Four of these hold an electronics tray above the floor plate of a sealed hull, 80 a year. The floor plate's top and the tray's underside are 124.7 mm apart. An M5 stud stands 10 mm up out of the plate at each place. The tray is held down by M5 screws that reach 11 mm below its underside.

Tray and units weigh about 0.6 kg together, so the load is small. Access is the trouble: other units and wiring crowd the foot, and a spanner can't get in lower than about 90 mm above the plate. The pillar has to be tightened on its stud all the same. The air inside is dry but may be damp after the hatch has been open.

The pillar is screwed down on its stud, so it has to be turned from high up. A 4 mm cross hole, 22 mm below the top, takes a tommy bar above the crowded part. It needs no flats, so plain round bar will do.

I take 6061 aluminium bar, 12 mm across, and leave its outside as it is. That gives 3.5 mm of wall round an M5 thread. The lathe faces it to 124.7 mm, chamfers both ends and taps them; the cross hole is drilled afterwards. 6061 stands damp air.

Both threads are 13 mm deep, 3 mm more than the stud and 2 mm more than the screw, so the pillar seats on its end faces. The upper hole stops short of the cross hole.

The part in FreeCAD (millimetres):

```python
"""Pillar."""

import math
import FreeCAD as App
import Part
from FreeCAD import Vector

DECK_Z, DECK_T = 260, 8
FLOAT_H = 70
LOWER_TOP = DECK_Z - DECK_T - FLOAT_H  # lower deck
PITCH = {3: 0.5, 4: 0.7, 5: 0.8, 6: 1}  # ISO 261 coarse
WALL = 2.5
SEAM_Z = LOWER_TOP + WALL
BOWL_DEPTH = 32
FLOOR_Z = SEAM_Z - BOWL_DEPTH
SPREADER_T = 2
SPREADER_BOND = 0.8  # the elastic adhesive under the spreader, kept so thick by glass beads in it
SPREADER_Z = FLOOR_Z + SPREADER_BOND
SPREADER_TOP = SPREADER_Z + SPREADER_T
TRAY_Z = 280
PILLAR_D, PILLAR_THREAD = 12, 13
PILLAR_H = TRAY_Z - SPREADER_TOP
TOMMY_D, TOMMY_Z = 4, PILLAR_H - 22


def tan(angle):
    return math.tan(math.radians(angle))


def tapped(d, depth):
    """The room of a blind tapped hole, from z = 0 downward."""
    core, drilled = (d - PITCH[d]) / 2, depth + 3 * PITCH[d]
    tip = core / tan(59)
    room = Part.makeCylinder(d / 2, depth, Vector(0, 0, -depth))
    drill = Part.makeCylinder(core, drilled - depth, Vector(0, 0, -drilled))
    point = Part.makeCone(0, core, tip, Vector(0, 0, -drilled - tip))
    return room.multiFuse([drill, point]).removeSplitter()


thread = tapped(5, PILLAR_THREAD)
pillar = Part.makeCylinder(PILLAR_D / 2, PILLAR_H)
pillar = pillar.makeChamfer(0.5, [e for e in pillar.Edges if isinstance(e.Curve, Part.Circle)])
pillar = pillar.cut(thread.translated(Vector(0, 0, PILLAR_H)))
pillar = pillar.cut(thread.rotated(Vector(0, 0, 0), Vector(1, 0, 0), 180))
# for the bar that tightens it
pillar = pillar.cut(Part.makeCylinder(TOMMY_D / 2, 2 * PILLAR_D, Vector(-PILLAR_D, 0, TOMMY_Z), Vector(1, 0, 0)))

result = pillar
Part.show(result)
```
